Two plastic jaws of a fan's clamp turn on this part. Positions are measured along the hinge axis from the clamp's middle plane.

- The upper jaw has an ear at each side, with a bore of 4.94 mm. The ears' outer seats are at ±37.5 mm. The part must stay fixed in the ears.
- The lower jaw's lugs lie between 24.3 and 31.7 mm at each side. Each has two walls about 2 mm thick, with 5.3 mm bores, and turns through 55°.
- A spring with a 10 mm bore sits between the lugs.
- Outside each seat, a cap leaves a space 11 mm across and 1.9 mm deep.
- It goes in from one side while a fixture holds the jaws against the spring.
- Take a hard squeeze of 60 N as if it all fell on the middle.
- It may get damp. 200,000 a year.

A plain 5 mm shank is tight by 0.06 mm in the ears and runs free by 0.3 mm in the lugs, so the jaws turn on the lugs' four walls. With 60 N in the middle of the 48.6 mm between the lugs, the bending moment is 730 N mm and the stress 59 MPa. Mild steel carries that easily.

I cold head it from 5 mm C10C wire, which wastes no metal at this volume. The 8 × 1.2 mm head uses only 3 mm of wire length, so it forms readily. It stops the pin at one seat and leaves 0.7 mm under the cap. The shank is 75 mm long and ends flush with the other seat. A 0.5 mm chamfer on the tip finds the four lug walls and the far ear as the pin is driven through; the head's edge has 0.3 mm.

After heading, a knurl is rolled under the head to hold it in its ear, and zinc plating keeps off rust.

CAD program (OpenSCAD, mm):

```openscad
// Hinge pin. z = 0 is under the head; the knurl that is rolled there, to grip the ear, isn't drawn.

$fn = 96;

PIN_D = 5;
PIN_L = 75;
PIN_HEAD_D = 8;
PIN_HEAD_H = 1.2;
SHANK_CHAMFER = 0.5;
HEAD_CHAMFER = 0.3;

// half section, turned about the pin's axis
rotate_extrude()
    polygon([
        [0, -PIN_L],
        [PIN_D / 2 - SHANK_CHAMFER, -PIN_L],
        [PIN_D / 2, -PIN_L + SHANK_CHAMFER],
        [PIN_D / 2, 0],
        [PIN_HEAD_D / 2, 0],
        [PIN_HEAD_D / 2, PIN_HEAD_H - HEAD_CHAMFER],
        [PIN_HEAD_D / 2 - HEAD_CHAMFER, PIN_HEAD_H],
        [0, PIN_HEAD_H]
    ]);
```
